We need 200,000 covers a year for a camera quadcopter, glossy and in changeable colours. Datum: floor, craft centre; y rearward, z up; mm.

- Rests on four rotor rings at z 24.8: 35 diameter, centred at (±22.5, ±22.5).
- Held by two frame pins, 1.5 diameter, at y 0, z 22, tips at x ±22.8. Their roots taper from 2.8 at x ±19.4 to 1.5 at x ±20.7, and centre the cover by its holes. Removed by hand.
- Camera looks forward on x 0, z 34.8: lens ring 7.8 diameter, front at y -21.7; holder 8 x 8; board 11 wide, its face at y -13.6.
- Carries a video board, 17 x 20.8, centred at y -1, top z 33.2, on two 1.4 x 4 tapping screws at (-5.4, -8.1) and (5.0, 6.3). They reach nearly 80 °C.
- That board's antenna rises at (-4.0, 7.6) in a 1.6 sleeve, 6 long, and must be gripped.
- Covers motor leads up to z 30.3 at (±12.3, ±3.9), and a circuit board back to y 21.8.

ABS takes gloss paint, springs well enough for a snap and keeps its shape at 80 °C. It is injection moulded with walls of about 1 mm.

Two wings hang down between the rings, each with a 1.7 mm hole for its pin. One is hooked on and the other is sprung over. A flared groove, 3.2 mm wide at its mouth, leads the pin to the hole. I estimate 27 MPa in the ABS as it springs, against 42 allowed.

The hump carries two bosses, 2.9 mm across with 1.1 mm pilot holes, and two ribs that guide the camera's holder and stop its board. The lens hole is 8.0 mm, 0.1 clear all round.

The antenna's hole is 1.4 mm, so it squeezes the 1.6 mm sleeve and grips the wire. A funnel below it catches the tip as the board goes in. A low tail covers the circuit board's rear end.

The part in build123d (millimetres):

```python
"""Canopy."""

import functools
import math
from build123d import *

DRAFT, FINE_DRAFT, ROOT_ROUND = 1.0, 0.6, 0.3
DUCT_TOP = 24.8
LEAD_IN = 0.3
BOARD_T = 0.8
SCREW_D = 1.4
PILOT_D = 1.1
PIN_D = 1.5
PIN_Z = 22.0
PIN_TIP = 22.8
PIN_HOLE = PIN_D + 0.2
SHELL, TAIL_WALL, SHELL_DRAFT = 1.0, 1.1, 1.2
TAB_Z, TAB_X, TAB_ROOT = 19.4, 20.1, 3.0  # the wing tips hang down between the ducts
GROOVE_X, GROOVE_MOUTH = 20.75, 3.2
CROWN, VALLEY = (0, -7, 42.1), 1.2  # a wing runs into the hump in a tight blend
CAGE = [
    ((2.4, -21.6), 35.0, (2.2, -21.1, 38.0), (2.1, -20.7, 39.7), (1.9, -19.3, 41.0), (1.1, -15.0, 41.9)),  # nose
    ((5.1, -21.5), 35.0, (4.8, -21.0, 37.7), (4.5, -20.5, 39.4), (3.9, -19.1, 40.8), (2.4, -14.8, 41.9)),
    ((7.6, -21.1), 34.5, (7.2, -20.6, 37.0), (6.7, -20.0, 38.8), (5.7, -18.5, 40.4), (3.6, -14.2, 41.8)),  # nose corner
    ((9.2, -17.7), 34.5, (8.8, -17.4, 36.6), (8.5, -17.1, 38.6), (7.6, -16.1, 40.6), (4.6, -12.6, 41.9)),  # cheek
    ((10.7, -11.5), 34.0, (10.3, -11.3, 36.0), (10.1, -11.2, 38.4), (9.1, -10.9, 40.8), (5.4, -9.6, 42.0)),
    ((11.2, -7.1), 33.2, (10.8, -6.8, 35.0), (10.5, -6.6, 37.4), (9.5, -6.5, 40.4), (5.7, -6.8, 41.9)),  # wing root
    ((14.0, -6.2), 32.6, (12.9, -4.6, 33.4), (10.8, -4.2, 35.8), (9.5, -4.2, 39.9), (5.8, -5.1, 41.8)),
    ((19.3, -4.5), 29.8, (17.4, -3.0, 30.9), (10.9, -2.6, 34.9), (9.5, -2.7, 39.6), (5.8, -4.0, 41.7)),
    ((21.6, -4.2), 28.6, (19.3, -2.3, 29.8), (11.0, -1.6, 34.6), (9.5, -1.6, 39.4), (5.8, -3.2, 41.6)),  # wing tip
    ((21.6, -1.9), 28.6, (19.4, -1.0, 29.8), (11.0, -0.6, 34.5), (9.5, -0.6, 39.3), (5.8, -2.4, 41.5)),
    ((21.6, 1.9), 28.6, (19.4, 1.0, 29.8), (11.0, 0.6, 34.4), (9.4, 0.5, 39.1), (5.7, -1.6, 41.4)),
    ((21.6, 4.2), 28.6, (19.3, 2.3, 29.8), (10.9, 1.8, 34.4), (9.3, 1.6, 38.9), (5.6, -0.8, 41.3)),
    ((19.3, 4.5), 29.8, (17.4, 3.0, 30.9), (10.7, 3.0, 34.5), (9.1, 2.7, 38.7), (5.5, 0.1, 41.2)),
    ((14.4, 6.7), 32.2, (13.2, 5.0, 33.0), (10.1, 4.8, 35.0), (8.5, 4.3, 38.5), (5.2, 1.2, 41.1)),
    ((10.6, 9.5), 32.8, (9.7, 8.2, 34.4), (8.7, 7.3, 36.0), (7.4, 6.4, 38.4), (4.6, 2.6, 41.0)),  # rear wing root
    ((8.0, 12.5), 32.5, (7.3, 11.2, 34.7), (6.7, 9.9, 36.5), (5.7, 8.3, 38.4), (3.5, 3.9, 40.9)),
    ((6.2, 14.3), 32.0, (5.5, 12.8, 34.7), (4.8, 11.3, 36.7), (3.9, 9.4, 38.6), (2.3, 4.6, 40.9)),  # rear corner
    ((2.4, 14.6), 32.0, (2.1, 13.2, 34.8), (1.9, 11.7, 36.9), (1.5, 9.8, 38.7), (0.8, 4.9, 40.9)),
]
TAIL_FROM, TAIL_TO, TAIL_W, TAIL_END_W, TAIL_TOP, TAIL_CORNER, TAIL_EDGE, TAIL_BLEND = 10.0, 22.8, 14.6, 11.2, 28.5, 3.2, 0.6, 0.8
TAIL_ARCH = 1.2  # a full round inside spreads the strain when the wings are sprung
LENS_Z = 34.8
LENS_D = 7.8
BEZEL_D = 10.0
BEZEL_Y = -21.6
AERIAL_AT = (-4.0, 7.6)
AERIAL_HOLE = 1.4
AERIAL_PAD_Z = 36.6
FUNNEL_D, FUNNEL_H = 2.4, 0.8  # it catches the antenna's tip, and then its sleeve, as the WiFi board goes in
HOLDER_W = 8.0
SENSOR_Y = -13.6
WIFI_Z = 32.4
WIFI_SCREWS, BOSS_D = [(-5.4, -8.1), (5.0, 6.3)], 2.9
UP = (Align.CENTER, Align.CENTER, Align.MIN)


def lean(height, angle=DRAFT):
    return height * math.tan(math.radians(angle))


def blend(points, t=0.0):
    """A point of the cubic B-spline over four control points."""
    weights = ((1 - t) ** 3, 3 * t**3 - 6 * t * t + 4, -3 * t**3 + 3 * t * t + 3 * t + 1, t**3)
    return sum((p * (w / 6) for p, w in zip(points, weights)), Vector())


def cage_rings():
    """The whole cage as closed rings from the foot to the crown, each starting at the back; the wall leans in by its draft."""
    flip = lambda p: (-p[0], *p[1:])
    ribs = [(flip(foot), top, *map(flip, rest)) for foot, top, *rest in CAGE[::-1]] + CAGE
    feet, crown, meridians = [Vector(*rib[0], TAB_Z - 1) for rib in ribs], Vector(CROWN), []
    for k, (_, top, *rest) in enumerate(ribs):
        way = (feet[(k + 1) % len(feet)] - feet[k]).normalized() + (feet[k] - feet[k - 1]).normalized()
        rise = (Vector(0, 0, 1) + Vector(0, 0, 1).cross(way).normalized() * lean(1, SHELL_DRAFT)) * (top - feet[k].Z)
        eye = crown + Vector(rest[-1][0] - crown.X, rest[-1][1] - crown.Y) * 0.4
        brow, root, *dome = map(Vector, rest)
        valley = root + (brow - root) * min(0.5, VALLEY / (brow - root).length)
        meridians.append([feet[k] + rise * share for share in (0, 0.4, 0.8, 1)] + [brow, valley, root, *dome, eye])
    return [list(ring) for ring in zip(*meridians)], crown


def smoothed(ring):
    return [blend([ring[k - 1], ring[k], ring[(k + 1) % len(ring)]]) for k in range(len(ring))]


@functools.cache
def hump(inset=0.0):
    """Hump and wings as one smooth solid; with an inset, the room inside."""
    rings, crown = cage_rings()
    count = len(rings[0])
    if inset:
        on = [smoothed(ring) for ring in rings] + [[crown] * count]
        normals = [[(on[i][(k + 1) % count] - on[i][k - 1]).cross(on[i + 1][k] - on[max(i - 1, 0)][k]).normalized() for k in range(count)] for i in range(len(rings))]
        soft = [smoothed(ring) for ring in normals]
        mean = lambda i, k: blend([soft[max(i - 1, 0)][k], soft[i][k], soft[min(i + 1, len(soft) - 1)][k]])
        rings = [[p - n * (inset / mean(i, k).dot(n)) for k, (p, n) in enumerate(zip(ring, normals[i]))] for i, ring in enumerate(rings)]
        rings[0] = [Vector(p.X, p.Y, TAB_Z - 2) for p in rings[0]]
        crown -= Vector(0, 0, inset)
    rings = [smoothed(ring) for ring in rings]
    rings = [[a * 2 - b for a, b in zip(*rings[:2])], *rings, [crown] * count, [crown * 2 - p for p in rings[-1]]]
    sections = [[blend(four, t) for four in zip(*rings[i : i + 4])] for i in range(len(rings) - 3) for t in (0, 1 / 3, 2 / 3)]
    wires = [Wire([Edge.make_spline(points, periodic=True, parameters=list(range(count + 1)))]) for points in sections[:-2]]
    return Solid.make_loft([*wires, Vertex(crown)])


def tail(inset=0.0):
    """The low box that covers the circuit board's rear end; with an inset, the room inside."""
    with BuildPart() as box:
        with BuildSketch(Plane.XY.offset(DUCT_TOP - 1 - inset)) as plan:
            a, b, end = TAIL_W / 2 - inset, TAIL_END_W / 2 - inset, TAIL_TO - inset
            Polygon((-a, TAIL_FROM), (a, TAIL_FROM), (b, end), (-b, end), align=None)
            fillet(plan.vertices().group_by(Axis.Y)[-1], TAIL_CORNER - inset)
        extrude(amount=TAIL_TOP - DUCT_TOP + 1)
        draft(box.faces().sort_by(Axis.Z)[1:-1], Plane.XY.offset(DUCT_TOP), SHELL_DRAFT)
        fillet(box.edges().group_by(Axis.Z)[-1], TAIL_ARCH if inset else TAIL_EDGE)
    return box.part


def below_rim(reach=40.0):
    """All that lies under the canopy's rim, which sits on the ducts and steps down at the wing tips."""
    foot = TAB_X + lean(DUCT_TOP - TAB_Z, 3)
    with BuildPart() as under:
        with BuildSketch(Plane.XZ) as section:
            Polygon((-reach, 0), (reach, 0), (reach, TAB_Z), (foot, TAB_Z), (TAB_X, DUCT_TOP), (-TAB_X, DUCT_TOP), (-foot, TAB_Z), (-reach, TAB_Z), align=None)
            fillet(section.vertices().group_by(Axis.Y)[-1], TAB_ROOT)
        extrude(amount=reach, both=True)
    return under.part


NOSE = Plane.XZ.shift_origin((0, 0, LENS_Z))  # its normal is the way the lens looks

seat = WIFI_Z + BOARD_T
with BuildPart() as fittings:
    # bosses for the WiFi board
    with BuildSketch(Plane.XY.offset(seat)):
        with Locations(*WIFI_SCREWS):
            Circle(BOSS_D / 2)
            Circle(PILOT_D / 2, mode=Mode.SUBTRACT)
    extrude(amount=CROWN[2] - seat, taper=-FINE_DRAFT)
    with Locations(*[(x, y, seat) for x, y in WIFI_SCREWS]):
        Cone(SCREW_D / 2, PILOT_D / 2 - LEAD_IN / 2, 2 * LEAD_IN, align=UP, mode=Mode.SUBTRACT)
    # a pad round the antenna's hole, joined to the back wall
    with BuildSketch(Plane.XY.offset(AERIAL_PAD_Z)):
        with Locations((AERIAL_AT[0], AERIAL_AT[1] + 2)):
            SlotCenterToCenter(4, AERIAL_HOLE + 2 * SHELL, rotation=90)
    extrude(amount=CROWN[2] - AERIAL_PAD_Z, taper=-FINE_DRAFT)
    # two ribs guide the camera's holder and stop its board
    low = LENS_Z - HOLDER_W / 2
    with BuildSketch(Plane.XY.offset(low)):
        with Locations(*[(side * (HOLDER_W + SHELL + 0.4) / 2, SENSOR_Y - 0.1) for side in (1, -1)]):
            Rectangle(SHELL, SENSOR_Y - BEZEL_Y + 1, align=(Align.CENTER, Align.MAX))
    extrude(amount=CROWN[2] - low, taper=-FINE_DRAFT)
with BuildPart() as room:
    add(hump(SHELL))
    add(tail(TAIL_WALL))
    add(fittings.part, mode=Mode.SUBTRACT)
    for x, y in WIFI_SCREWS:
        round_boss = lambda edge: all(1 < math.dist((p.X, p.Y), (x, y)) < BOSS_D and p.Z > seat + 0.5 for p in (edge @ 0, edge @ 0.5, edge @ 1))
        fillet(room.edges().filter_by(round_boss), ROOT_ROUND)
with BuildPart() as canopy:
    add(hump())
    add(tail())
    fillet(canopy.edges(Select.NEW).filter_by(lambda edge: edge.center().Z > DUCT_TOP), TAIL_BLEND)
    with BuildPart() as bezel:
        with BuildSketch(NOSE.offset(-BEZEL_Y)):
            Circle(BEZEL_D / 2)
        extrude(amount=-3)
        fillet(bezel.edges().sort_by(Axis.Y)[0], 0.3)
    add(room.part, mode=Mode.SUBTRACT)
    add(below_rim(), mode=Mode.SUBTRACT)
    # holes for the lens, the frame's pins and the antenna
    with BuildSketch(NOSE.offset(-BEZEL_Y)):
        Circle(LENS_D / 2 + 0.1)
    extrude(amount=-3, mode=Mode.SUBTRACT)
    with BuildSketch(Plane.YZ):
        with Locations((0, PIN_Z)):
            Circle(PIN_HOLE / 2)
    extrude(amount=PIN_TIP, both=True, mode=Mode.SUBTRACT)
    with Locations((*AERIAL_AT, seat)):
        Cylinder(AERIAL_HOLE / 2, CROWN[2] - seat, align=UP, mode=Mode.SUBTRACT)
    with Locations((*AERIAL_AT, AERIAL_PAD_Z)):
        Cone(FUNNEL_D / 2, AERIAL_HOLE / 2, FUNNEL_H, align=UP, mode=Mode.SUBTRACT)
    # grooves that lead the pins to their holes
    with BuildSketch(Plane.YZ):
        throat = PIN_D / 2
        Polygon((-GROOVE_MOUTH / 2, TAB_Z), (GROOVE_MOUTH / 2, TAB_Z), (throat, PIN_Z - LEAD_IN), (-throat, PIN_Z - LEAD_IN), align=None)
    extrude(amount=GROOVE_X, both=True, mode=Mode.SUBTRACT)

result = canopy.part
```
